We need the underside skin of a six-rotor drone, 300 a year. It keeps rain and dust out of the body; a metal frame inside carries the arms.

Datum: body centre at arm level, z up, nose at +y.
- An upper skin meets yours at z = 0.
- Six 40 mm spars lie at z = 0, every 60° from +x, ending at radius 303. The skin closes round their ends.
- Mast clamps grip a round 62 mm socket at radius 208, at 240° and 300°.
- 3 mm plates under the frame rest on your floor at z = -34.6.
- Leg beams press on the belly along y = ±80. Their M4 screws are at x = ±76 and ±110.
- Payload standoffs, 8.1 mm over corners, pass at (±94, ±34) and bear on the plates.
- M16 cable gland at (0, -104); M12 button at (106, 0).
- Air for a barometer enters behind 12 mm membranes at (±66, ±58).

Outdoors, in sun.

The skin seals and gives shape but carries no arm load, so I form it from ASA sheet, which stands sunlight. At 300 a year one forming tool and a trimming jig are enough.

Splitting the body at arm level makes each socket a half-round trough that lifts off the tool. The wall is nominally 1.4 mm. A 30 mm bilge radius and 18 mm blends at the sockets let the sheet stretch without sharp corners.

The sockets are 62 mm across where the masts clamp, then taper to a 43.1 mm cuff. The cuff's last 5 mm lie 0.15 mm off the spar, a glue line.

The belly is flat to radius 141, for plates and leg beams. Standoff holes are 8.5 mm, so the payload's pull passes the skin by. Leg holes are 4.5 mm, the gland's 16.5 and the button's 12.2. The four air holes are only 3 mm, well inside their membranes.

The part in CadQuery (millimetres):

```python
"""Lower hull."""

import math
import cadquery as cq

ROTOR_R = 775
ARM_ANGLES = (60, 0, 300, 240, 180, 120)
M4_CLEAR = 4.5
BOND = 0.15  # glue line
SPAR_D = 40
HULL_R, HULL_WALL, HULL_SEAM = 171, 1.4, 0.15
BELLY_Z, BILGE_R = -36, 30
FLOOR_Z = BELLY_Z + HULL_WALL
RIM_Z, RIM_R = 53, 152.4
SHOULDER_R = (RIM_Z**2 + (HULL_R - RIM_R) ** 2) / (2 * (HULL_R - RIM_R))
SOCKET_D, SOCKET_FROM, SOCKET_BLEND, SOCKET_END = 62, 120, 18, 302.5
CUFF_D = SPAR_D + 2 * (BOND + HULL_WALL)  # the socket's last 5 mm are bonded to the spar
SOCKET_TAPER = [(224, SOCKET_D / 2), (240, 30.2), (258, 28.1), (276, 25.4), (SOCKET_END - 5, CUFF_D / 2)]  # (radius, half width)
GLAND_AT = (0, -104)
GLAND_D = 16
BUTTON_AT, BUTTON_HOLE = (106, 0), 12.2
BREATHERS = [(x, y) for x in (-66, 66) for y in (-58, 58)]
BREATHER_D = 3
MAST_R = 208
STRUT_Y = 80
LEG_SCREWS = (76, 110)
STANDOFF_HOLE = 8.5
DAMPERS = [(x, y) for x in (94, -94) for y in (34, -34)]


def polar(radius, angle):
    return cq.Vector(radius * math.cos(math.radians(angle)), radius * math.sin(math.radians(angle)))


def barrel(radius, waist, flank, bottom, corner, top, depth):
    """A flat-bottomed barrel about z, so far under its skin: widest at the waist, its flank an arc that runs into a round corner."""
    centre, dip = cq.Vector(radius - flank, waist), -math.degrees(math.asin((waist - bottom - corner) / (flank - corner)))
    corner_centre = centre + polar(flank - corner, dip)
    bilge = corner_centre + polar(corner - depth, (dip - 90) / 2)
    knee = centre + polar(flank - depth, dip)
    rim = centre.x + math.sqrt((flank - depth) ** 2 - (top - waist) ** 2)
    return (
        cq.Workplane("XZ")
        .moveTo(0, bottom + depth)
        .lineTo(corner_centre.x, bottom + depth)
        .threePointArc((bilge.x, bilge.y), (knee.x, knee.y))
        .threePointArc((radius - depth, waist), (rim, top))
        .lineTo(0, top)
        .close()
        .revolve(360, (0, 0, 0), (0, 1, 0))
    )


def socket_body(depth, end):
    taper = [(x, -(half - depth)) for x, half in SOCKET_TAPER]
    return (
        cq.Workplane("XZ")
        .moveTo(SOCKET_FROM, 0)
        .lineTo(SOCKET_FROM, taper[0][1])
        .lineTo(*taper[0])
        .spline(taper[1:], tangents=[(1, 0), (1, 0.17)], includeCurrent=True)
        .lineTo(end, taper[-1][1])
        .lineTo(end, 0)
        .close()
        .revolve(360, (0, 0, 0), (1, 0, 0))
    )


def hull_body(depth=0, ends=0):
    """The hull with its six sockets, so far under its skin; sockets are longer by ends."""
    hull = barrel(HULL_R, 0, SHOULDER_R, BELLY_Z, BILGE_R, RIM_Z - depth, depth).rotate((0, 0, 0), (0, 0, 1), 90)
    socket = socket_body(depth, SOCKET_END + ends)
    for angle in ARM_ANGLES:
        hull = hull.union(socket.rotate((0, 0, 0), (0, 0, 1), angle))
    # The saddle curves where tubes run into a barrel.
    return (
        hull.edges()
        .filter(lambda edge: edge.geomType() == "BSPLINE" and edge.positionAt(0.5).Length < MAST_R)
        .fillet(SOCKET_BLEND + depth)
    )


def leg_holes():
    return [(sx * x, sy * STRUT_Y) for x in LEG_SCREWS for sx in (1, -1) for sy in (1, -1)]


def belly_drillings():
    """(diameter, points) of the holes in the lower hull."""
    return (
        (M4_CLEAR, leg_holes()),
        (STANDOFF_HOLE, DAMPERS),
        (BREATHER_D, BREATHERS),
        (GLAND_D + 0.5, [GLAND_AT]),
        (BUTTON_HOLE, [BUTTON_AT]),
    )


shell = hull_body().cut(hull_body(HULL_WALL, 1))
under = (
    cq.Workplane("XY")
    .box(2 * ROTOR_R, 2 * ROTOR_R, 200, centered=(True, True, False))
    .translate((0, 0, -200 - HULL_SEAM / 2))
)
hull = shell.intersect(under)
for d, points in belly_drillings():
    drills = cq.Workplane("XY", origin=(0, 0, FLOOR_Z)).pushPoints(points).circle(d / 2).extrude(-(HULL_WALL + 1))
    hull = hull.cut(drills)

result = hull
```
